- Horizontal beam that carries three 10 kV insulators or surge arresters side by side in a substation kiosk, and earths their feet.
- Poles: one at the beam's middle, the others 210 mm to each side. Feet are up to 62 mm across, with an M10 thread 22 mm deep, reached from behind.
- Ends: in two places it fits between side plates 740 mm apart. In three it lies across upright rails, 740 mm over their outsides, whose edges are 38.1 mm behind the insulators' seats. It is welded to them in all five.
- Fault: 12.5 kA, 31 kA at its peak, gives 805 N/m between phases. With 0.58 m of bar to a post, that is 470 N along the beam, 133 mm in front of the seat.
- One beam's end also backs a spring anchor: 1470 N upward, 93 mm beyond the end.
- Indoors in a ventilated cabin.
- 600 a year.

The beam needs a flat front for three insulators, an open back for their bolts, and stiffness against fault forces. That describes a channel: S235, 76.2 × 38.1 × 5 mm, sawn to 740 mm.

The 76.2 mm web seats a 62 mm foot with 7 mm to spare above and below. The flanges point backward and bridge the 38.1 mm to the upright rails. A box section would hide the bolt heads.

Three 11 mm holes at 210 mm pitch pass the M10 bolts. Through a 5 mm web, a 25 mm bolt enters the foot by 20 mm and stays clear of the thread's end.

In a fault, one post bends the beam with 470 × 133 / 3560 mm³ = 18 MPa. The spring anchor adds bending the stiff way, 1470 × 93 / 15,900 = 9 MPa.

The seats must be masked before painting, so that the feet are earthed through the steel. One drilling pattern serves all five places.

The model, in CadQuery:

```python
"""Pole beam. X runs along it from its middle, Y points up and Z backward; the insulators' seat is at Z = 0."""

import cadquery as cq

CHANNEL = (76.2, 38.1, 5)
CLEAR = {4: 4.5, 5: 5.5, 6: 6.6, 8: 9, 10: 11, 12: 13.5, 16: 17.5, 20: 21}  # clearance holes
POLE_PITCH = 210
BEAM_L = 740

w, h, wall = CHANNEL

result = (
    cq.Workplane("YZ")
    .polyline([(-w / 2, 0), (w / 2, 0), (w / 2, h), (w / 2 - wall, h), (w / 2 - wall, wall), (wall - w / 2, wall), (wall - w / 2, h), (-w / 2, h)])
    .close()
    .extrude(BEAM_L / 2, both=True)
    .copyWorkplane(cq.Workplane("XY"))
    .rarray(POLE_PITCH, 1, 3, 1)
    .circle(CLEAR[10] / 2)
    .cutThruAll(both=True) if False else
    cq.Workplane("YZ")
    .polyline([(-w / 2, 0), (w / 2, 0), (w / 2, h), (w / 2 - wall, h), (w / 2 - wall, wall), (wall - w / 2, wall), (wall - w / 2, h), (-w / 2, h)])
    .close()
    .extrude(BEAM_L / 2, both=True)
    .cut(cq.Workplane("XY").rarray(POLE_PITCH, 1, 3, 1).circle(CLEAR[10] / 2).extrude(h))
)
```
